Soft cover for the fixed lower handle of a hand rivet gun, which also carries the hinge of a wire clip.

Take the handle's outer (lower) face at the grip's mouth as zero. The metal is 19 mm wide and runs 93 mm into the grip. It is 13.3 mm deep at the mouth, 10.8 mm at 40 mm and 8.6 mm at its end. Its upper edges have notches 0.8 mm deep that end in steps at 60 and 78 mm.

The clip is 1.6 mm wire. Its two ends point inward on an axis 87 mm from the mouth and 17.5 mm above zero, and swing back through 130°. Its legs leave 13.8 mm between them there, and pull upward with about 10 N. The upper grip closes to 37 mm above zero.

A hand squeezes with up to 600 N, often sweaty or oily. The cover must not slide off. 50,000 a year.

TPE, injection moulded on a core, gives a soft sleeve and the hinge in one shot. The room inside is 0.25 mm smaller than the metal on each face, so the sleeve is stretched on and sinks into the notches, whose steps keep it from creeping off.

The grip is 96 mm long with a closed end, 3 mm thick, over the metal. It is 24 mm wide, with side walls of 2.75 mm. Grooves 1.1 mm wide and 0.7 mm deep, at a pitch of 3.7 mm, give an oily hand some hold. They are shallow enough to strip from the mould, and stop at a smooth band along the upper side.

The clip hinges in a lug 12 mm wide, which fits between its legs. The eye is 3.6 mm, loose on the wire so that the clip swings freely. Its centre lies 1 mm below the clip's axis, because the wire is pulled against the top of the hole. About 2.5 mm of rubber surrounds the eye.

The upper edge of the closed end has a bevel across the grip, 3 mm along it and 2.5 mm down, so that the clip reaches its 130°. A square edge would meet the clip's legs at about 122°, and at 130° they would lie about 1.6 mm deep in the rubber. The bevel clears them by about 0.15 mm, and leaves about 2 mm of rubber over the metal's corner.

The part in FreeCAD (millimetres):

```python
"""Lower grip, drawn upside down: x runs from its mouth, and z downward from the handle's outer face."""

import math

import FreeCAD as App
import Part
from FreeCAD import Vector

WIDTH, HANDLE_W, EDGE_R = 28, 19, 1
FRAME_BACK = 45
FRAME_END = 268
GRIP_X, GRIP_R, BAND, BAND_SUNK = 175, 4.5, 4.7, 0.3
GRIP_W, GRIP_TIGHT, LUG_W = 24, 0.25, 12
LOWER_ROWS = [(0, 2.2, 15.2), (32, 2.6, 13.2), (64, 3.4, 11.8), (96, 4.5, 11.2)]
FRAME_DEPTHS = [(0, 13.3), (40, 10.8), (FRAME_END - GRIP_X, 8.6)]
CUFF, GROOVES, GROOVE_X, GROOVE_PITCH, GROOVE_W, GROOVE_DEEP, SWELL = 5, 21, 8.5, 3.7, 1.1, 0.7, 0.7
CLIP_X = 262
CLIP_Z = 62.5
CLIP_WIRE = 1.6
LUG_R, LUG_HOLE, LUG_RIM, LUG_SUNK = 4.3, 3.6, 1.2, 0.6
END_BEVEL = 3, 2.5  # along the grip and down


def outline(x, *corners):
    """A closed wire across the grip at x, from corners (y, z) or (y, z, radius); the first corner is sharp."""
    points = [Vector(x, *c[:2]) for c in corners]
    edges = []
    last = points[0]
    for i in range(1, len(corners)):
        corner = points[i]
        if len(corners[i]) == 2:
            edges.append(Part.LineSegment(last, corner).toShape())
            last = corner
            continue
        radius = corners[i][2]
        before = (points[i - 1] - corner).normalize()
        after = (points[(i + 1) % len(points)] - corner).normalize()
        half_angle = before.getAngle(after) / 2
        reach = radius / math.tan(half_angle)
        start, end = corner + before * reach, corner + after * reach
        middle = corner + (before + after).normalize() * (radius / math.sin(half_angle) - radius)
        edges.append(Part.LineSegment(last, start).toShape())
        edges.append(Part.Arc(start, middle, end).toShape())
        last = end
    edges.append(Part.LineSegment(last, points[0]).toShape())
    return Part.Wire(edges)


def loft(sections, ruled=False):
    """A solid through the outlines."""
    return Part.makeLoft(sections, True, ruled, False, 8)


def polygon(points):
    """A flat face with these corners."""
    return Part.Face(Part.makePolygon([*points, points[0]]))


def row_at(rows, x):
    a, b = next(pair for pair in zip(rows, rows[1:]) if x <= pair[1][0])
    return [u + (v - u) * (x - a[0]) / (b[0] - a[0]) for u, v in zip(a[1:], b[1:])]


def grip_section(rows, x, grow=0, lift=0):
    """The outline at x, crowned toward y = 0; grow swells its back and sides, and lift raises its smooth face."""
    back, face = row_at(rows, x)
    half, top, bottom = GRIP_W / 2 + min(grow, 0.25), back + grow, lift - face
    side = [(half, bottom + 0.3, 1.2), (half, top - 0.3, GRIP_R + min(grow, 0))]
    return outline(x, (0, bottom), *side, (0, top), *[(-y, z, r) for y, z, r in side[::-1]])


def grip_body(rows):
    """A sleeve from its mouth along x, ribbed side up, about the back of its handle."""
    length, catch = rows[-1][0], CLIP_X - GRIP_X
    grooves = [(GROOVE_X + k * GROOVE_PITCH, GROOVE_W) for k in range(GROOVES)] + [(catch, CLIP_WIRE + 0.4), (catch + 4.5, GROOVE_W)]
    grip = (
        loft([grip_section(rows, x) for x in (*[row[0] for row in rows[:-1]], length - 2)])
        .fuse(loft([grip_section(rows, length - x, -grow) for x, grow in ((2, 0), (0.6, 0.6), (0, 2))]))
        .fuse(loft([grip_section(rows, x, grow, 0.5) for x, grow in ((0, SWELL), (CUFF, SWELL), (CUFF + 1.5, -0.3))], ruled=True))
        .fuse(loft([grip_section(rows, x, grow, 0.5) for x, grow in ((catch - 9, -0.3), (catch - 1, SWELL), (length - 2.5, -0.3))]))
    )
    rings = []
    for x, wide in grooves:
        block = Part.makeBox(wide, 2 * GRIP_W, GRIP_W, Vector(x, -GRIP_W, BAND - row_at(rows, x)[1]))
        core = Part.Face(grip_section(rows, x, -GROOVE_DEEP)).extrude(Vector(wide, 0, 0))
        rings.append(block.cut(core).translated(Vector(-wide / 2, 0, 0)))
    grip = grip.cut(rings)
    # the smooth band lies below the ribs
    y = BAND_SUNK - GRIP_W / 2
    corners = [*[(x, BAND + 0.1 - face) for x, _, face in rows], (length, -GRIP_W), (0, -GRIP_W)]
    band = polygon([Vector(x, y, z) for x, z in corners]).extrude(Vector(0, -1, 0))
    return grip.cut([band, band.mirror(Vector(0, 0, 0), Vector(0, 1, 0))])


def grip_room(depths, r):
    """The room for a handle whose back has corners of radius r, a little tighter than the metal."""
    half = HANDLE_W / 2 - GRIP_TIGHT
    return loft(
        [
            outline(x, (-half, GRIP_TIGHT - depth), (half, GRIP_TIGHT - depth), (half, -GRIP_TIGHT, r), (-half, -GRIP_TIGHT, r))
            for x, depth in depths
        ],
        ruled=True,
    )


eye = (CLIP_X - GRIP_X, FRAME_BACK - CLIP_Z + (LUG_HOLE - CLIP_WIRE) / 2)


def lug_shape(height, *profile):
    """The lug's shape from its profile (r, y): round below the eye, straight above it."""
    x, z = eye
    right = [Vector(x + r, y, z) for r, y in profile]
    left = [Vector(x - r, y, z) for r, y in profile]
    half = polygon([Vector(x, profile[0][1], z), *right, Vector(x, profile[-1][1], z)])
    below = half.revolve(Vector(x, 0, z), Vector(0, 1, 0), 180)
    above = polygon([*right, *left[::-1]]).extrude(Vector(0, 0, height))
    return below.fuse(above).removeSplitter()


# lug for the clip
lug_end = LUG_R - LUG_W / 2 * math.tan(math.radians(2))
lug = lug_shape(7, (lug_end, -LUG_W / 2), (LUG_R, 0), (lug_end, LUG_W / 2))
# its faces are sunk within a rim
sunk_r, sunk_y = LUG_R - LUG_RIM, LUG_W / 2 - LUG_SUNK
sunk = [lug_shape(LUG_R, (sunk_r, y), (sunk_r, y + 1)) for y in (-sunk_y - 1, sunk_y)]

# bevel on the closed end's upper edge, where the clip's legs swing back; the cutter runs on a little past both faces
along, down = END_BEVEL
end_x, end_z = LOWER_ROWS[-1][0], -LOWER_ROWS[-1][2]
bevel = polygon(
    [
        Vector(end_x + x, WIDTH, end_z + z)
        for x, z in ((-1.2 * along, -0.2 * down), (0.2 * along, 1.2 * down), (0.2 * along, -0.2 * down))
    ]
).extrude(Vector(0, -2 * WIDTH, 0))

eye_hole = Part.makeCylinder(LUG_HOLE / 2, 2 * WIDTH, Vector(eye[0], -WIDTH, eye[1]), Vector(0, 1, 0))

result = (
    grip_body(LOWER_ROWS)
    .cut(bevel)
    .fuse(lug)
    .cut(sunk)
    .cut(eye_hole)
    .cut(grip_room(FRAME_DEPTHS, EDGE_R))
    .removeSplitter()
)
Part.show(result)
```
